Background: a plastic display case, with walls 3 mm thick, hangs on a small tilting bracket. Someone who hits its stop button would strain the plastic round the bracket's screws. Design the part inside the case that takes these screws.

Datum: the middle of the case's lower edge; X across, Y up.
- Bracket screws: M3, at X ±10, Y 31 and 101. They come from behind, through 2 mm of steel and the case.
- Push: 50 N at (−58, 42).
- A grommet's rim, 15 × 25 mm upright, lies at (0, 54). A 12 mm wide stop moves through the wall near Y 82. Both must stay free.
- Case bosses begin at X ±73; board posts begin at Y 117.
- A cable clip with an M4 screw sits at (38, 103).
- Dry interior; 200 a year.

The push acts 58 mm to one side and twists the case with 50 × 0.058 = 2.9 Nm. Between screws only 20 mm apart that is a pull of 145 N through thin plastic. The plate spreads it: two bars, 130 mm long and 16 mm high, lie behind the upper and lower screws, and at their ends the force is 2.9/0.13 = 22 N.

At the edge of the web this bends the bars with 22 N × 45 mm = 1 Nm. Together they have 48 mm³, so the stress is 21 MPa.

A 40 mm web joins the bars. Its window, 16 × 54 mm, frees the grommet and the stop. The bars end 8 mm short of the bosses and of the board's posts.

At 3 mm the steel takes six turns of M3 thread, so no loose nuts are needed. The upper bar also has the clip's M4 thread.

The plate is laser cut from S235, tapped and zinc plated.

The model, in CadQuery:

```python
"""Backing plate. Inside the case: it takes the bracket's screws and leads their load out toward the side walls."""

import cadquery as cq

NEAR, FAR = 1, -1  # Signs of X, for the two sides of the middle.
SIDES = (NEAR, FAR)
STOP_BLOCK = (7.5, 5, 12)  # flat bar: length, thickness, width
BACKING = (130, 16, 40, 3)
BRACKET_SCREWS = [(s * 10, y) for s in SIDES for y in (31, 101)]
CABLE_CLIP = (38, 93)
CLIP_REACH = 10

CLIP_SCREW = (CABLE_CLIP[0], CABLE_CLIP[1] + CLIP_REACH)
BACKING_TAPS = [*((*q, 3) for q in BRACKET_SCREWS), (*CLIP_SCREW, 4)]

span, bar, web, thickness = BACKING
low, high = (y for _, y in BRACKET_SCREWS[:2])
middle = (0, (low + high) / 2)

bridge = cq.Workplane("XY").center(*middle).rect(web, high - low).extrude(thickness)
window = (
    cq.Workplane("XY")
    .center(*middle)
    .rect(STOP_BLOCK[2] + 4, high - low - bar)
    .extrude(thickness)
    .edges("|Z")
    .fillet(3)
)

result = (
    cq.Workplane("XY")
    .pushPoints([(0, low), (0, high)])
    .rect(span, bar)
    .extrude(thickness)
    .union(bridge)
    .edges("|Z")
    .fillet(4)
    .cut(window)
)

for x, y, d in BACKING_TAPS:
    result = result.cut(cq.Workplane("XY").center(x, y).circle(d / 2).extrude(thickness))
```
